A shaker's flask platform stands on four of these spacers, above a carrier plate that orbits with it. From the carrier's centre they sit at x ±244, y ±110 mm.

The carrier is 10 mm thick and has a 7 mm hole under each spacer, with 25 mm of plate around its centre. The platform is 6 mm thick, with a countersunk hole for an M6 screw. Staff unscrew it from above for washing, and the spacers must then stay on the carrier. Bolt heads stand 8 mm above the carrier, under the platform. To keep the headroom, the platform's underside may be at most 50 mm above the carrier.

A 34 kg load, with the platform and its clamps at 7 kg, pulls 1,430 N sideways at 500 rpm, 70 mm above the carrier. Each spacer takes 358 N sideways and 1,430 × 70 / 220 / 2 = 228 N up or down, reversing every turn.

Culture spills, water and 70% ethanol reach it. 1,200 a year.

The platform must come off while its supports stay, so each block has its own screw from below and takes the platform's screw from above. One M6 thread, tapped right through, serves both. The lower screw is set in medium thread locker, because undoing the platform's screw also turns the block the way that loosens it.

Each screw enters 10 mm. The block is 25 mm high, so the two ends stay 5 mm apart; at 20 mm they would meet. This height also carries the platform 17 mm over the bolt heads and keeps it well below the 50 mm limit.

The 25 mm diameter gives a broad foot against tilting. In the worst case the lower screw takes 358 × 25 / 12.5 + 228 = 944 N, or 47 N/mm² on an M6 thread's 20 mm².

6061-T6 bar needs no paint to stand the spills, and a thread 1.7 diameters deep suits a screw that is often undone. The block is cut off, faced, drilled and tapped on a lathe.

CAD program (OpenSCAD, mm):

```openscad
// Mounting block.

$fn = 96;

BLOCK_D = 25;
BLOCK_H = 25;

outer = BLOCK_D;
inner = 6;
height = BLOCK_H;
eps = 0.01;

difference() {
    cylinder(d = outer, h = height);
    translate([0, 0, -eps])
        cylinder(d = inner, h = height + 2 * eps);
}
```
